Top platform of a seabed crawler, 20 a year. Datum: top face, midway between the two frames; x left, y aft, mm.

- Payload 91 kg: M8 from above, 50 grid, x ±100, y −100 to 200. No spanner reaches below.
- Frames, M6 threads: x ±95, ±135 at y ±247.9. Nose, M6: x ±60, ±125 at y −327. Heads flush.
- M6 from below: (−61, −306), (−45, −306); (69 and 139, −303 and −222); (97 and 139, 350). Sonar, M6: (2 and 28, −307).
- Mast, M8: (118, 336 and 356).
- Heading sensor: M4 on a 90.5 circle at 45° round (−24, −243); 19 mm plug at (−24, −272).
- Key: M5 at (−122, 344 and 380); 17 mm switch between.
- Cable clips, M5: (−128; −60, 60, 180), (128; 70, 180), (20, 384).
- Five leads pass near (15, 352).
- Sealed case 17 below the top. Salt water.

Every neighbour bolts flat to the top or the underside, so this is a laser-cut 6061-T6 plate, 305 × 732 × 6.35 mm, drilled, countersunk, tapped M5 for the six cable clips and clear anodised.

With 893 N midway between the frames, the moment is 893 × 496 / 4 = 111 N m. A row of five payload holes leaves 1,697 mm³: 65 MPa. Stiffness is the weaker side. With hinged edges it sags 5 mm, more than the 2.6 mm between its nuts and the case. Spread evenly over the span, the load would still sag it 5/8 of that, 3.2 mm. The payload therefore needs a stiff frame, bolted down at every row from y −100 to 200. If that frame is rigid, the deck bends only beyond those rows, by at most 446 × 148³ / (3 × 69,000 × 6,508) = 1.1 mm, and this is to be tested.

M8 threads cut in 6.35 mm of aluminium would have five turns and wear with every payload change. The 35 grid holes are therefore 10.5 mm, for closed stainless nuts pressed in from below. The nuts need no spanner, and their closed ends keep a long bolt off the case beneath.

Frame and nose screws are countersunk. The leads share one 110 × 34 slot with round ends. The heading sensor's plug and the key's switch get 26 and 22 mm holes. Corners are rounded to 12 mm.

The model, in FreeCAD:

```python
"""Deck. Its underside is at z = 0; the brief's datum, the top face, is at z = 6.35."""

import math
import FreeCAD as App
import Part
from FreeCAD import Vector

DECK_T = 6.35
PLATE = 12.7
BAR = 19.05
END_T = 15.88
CLEAR = {3: 3.4, 4: 4.5, 5: 5.5, 6: 6.6, 8: 9, 10: 11}
REAR_Y = 233
END_FACE, CUT_PLAY = REAR_Y + END_T / 2, 0.6  # the play between cut plates, on each side
DECK_W = 305
DECK_FRONT = -340
DECK_REAR = 392
BRIDGE_HALF = END_FACE + CUT_PLAY
FRAME_Y = BRIDGE_HALF + PLATE / 2
DECK_SCREWS, DECK_GRID, DECK_SLOT = (-135, -95, 95, 135), 50, (15, 352, 110, 34)  # M8 payload grid
DECK_NUT_HOLE = 10.5
LEAD_X = 141
LAMP_CLIP_YS = (-60, 60, 180)
CAMERA_CLIP_YS = (70, 180)
BRACKET_X = 118
KEY_AT = (-122, 362)
HOLDER_PCD = 36
NOSE_SCREWS = [(x, -327) for x in (-125, -60, 60, 125)]
SONAR_DECK_SCREWS = [(x, -307) for x in (2, 28)]
LAMP_AT = (-101, -322, 433)
POST_X = -53
POST_FEET = 16
CAMERA_AT = (104, -356, 439)
SADDLE_YS = (-303, -222)
SADDLE_FEET = 70
COMPASS_AT = (-24, -243)
COMPASS_PCD = 90.5
COMPASS_PORT = 29
MAST_X = BRACKET_X
MAST_Y = 350
SOCKET_SCREWS = (-14, 6)
TETHER_CLIP = (20, 384)
CLIP_REACH = 13
BOTH = (1, -1)


def ring(pcd, count, start=0):
    return [(pcd / 2 * math.cos(a), pcd / 2 * math.sin(a)) for a in (math.radians(start + 360 * k / count) for k in range(count))]


def drilled(places, d, depth):
    return [Part.makeCylinder(d / 2, depth, Vector(x, y, 0)) for x, y in places]


def countersunk(places, depth):
    """For ISO 10642 M6."""
    r, head_r = CLEAR[6] / 2, 6.8
    sink = head_r - r
    tools = []
    for x, y in places:
        hole = Part.makeCylinder(r, depth - sink, Vector(x, y, 0))
        head = Part.makeCone(r, head_r, sink, Vector(x, y, depth - sink))
        tools.append(hole.fuse(head))
    return tools


def slot(x, y, length, width, depth):
    r = width / 2
    h = length / 2 - r
    a, b = Vector(x - h, y - r, 0), Vector(x + h, y - r, 0)
    c, d = Vector(x + h, y + r, 0), Vector(x - h, y + r, 0)
    wire = Part.Wire([
        Part.LineSegment(a, b).toShape(),
        Part.Arc(b, Vector(x + h + r, y, 0), c).toShape(),
        Part.LineSegment(c, d).toShape(),
        Part.Arc(d, Vector(x - h - r, y, 0), a).toShape(),
    ])
    return Part.Face(wire).extrude(Vector(0, 0, depth))


POST_Y = LAMP_AT[1] + DECK_T + BAR / 2
POST_SCREWS = [(POST_X + k * POST_FEET / 2, POST_Y) for k in BOTH]
SADDLE_SCREWS = [(CAMERA_AT[0] + k * SADDLE_FEET / 2, y) for k in BOTH for y in SADDLE_YS]
COMPASS_SCREWS = [(COMPASS_AT[0] + x, COMPASS_AT[1] + y) for x, y in ring(COMPASS_PCD, 4, 45)]
SOCKET_FEET = [(MAST_X + k * 21, MAST_Y) for k in BOTH]
HOLDER_SCREWS = [(KEY_AT[0] + x, KEY_AT[1] + y) for x, y in ring(HOLDER_PCD, 2, 90)]
PAYLOAD_GRID = [(DECK_GRID * i, DECK_GRID * j) for i in range(-2, 3) for j in range(-2, 5)]
LEAD_CLIPS = [(k * (LEAD_X - CLIP_REACH), y) for k, ys in ((-1, LAMP_CLIP_YS), (1, CAMERA_CLIP_YS)) for y in ys]

deck = Part.makeBox(DECK_W, DECK_REAR - DECK_FRONT, DECK_T, Vector(-DECK_W / 2, DECK_FRONT, 0))
deck = deck.makeFillet(12, [e for e in deck.Edges if e.BoundBox.ZLength > DECK_T / 2])

cuts = [slot(*DECK_SLOT, DECK_T)]
cuts += drilled([(COMPASS_AT[0], COMPASS_AT[1] - COMPASS_PORT)], 26, DECK_T)
cuts += drilled([KEY_AT], 22, DECK_T)
cuts += countersunk([(x, k * FRAME_Y) for x in DECK_SCREWS for k in BOTH] + NOSE_SCREWS, DECK_T)
cuts += drilled(PAYLOAD_GRID, DECK_NUT_HOLE, DECK_T)
cuts += drilled(LEAD_CLIPS + [TETHER_CLIP], 5, DECK_T)
cuts += drilled(HOLDER_SCREWS, CLEAR[5], DECK_T)
cuts += drilled(POST_SCREWS + SADDLE_SCREWS + SOCKET_FEET + SONAR_DECK_SCREWS, CLEAR[6], DECK_T)
cuts += drilled(COMPASS_SCREWS, CLEAR[4], DECK_T)
cuts += drilled([(MAST_X, MAST_Y + y) for y in SOCKET_SCREWS], CLEAR[8], DECK_T)

result = deck.cut(cuts).removeSplitter()
Part.show(result)
```
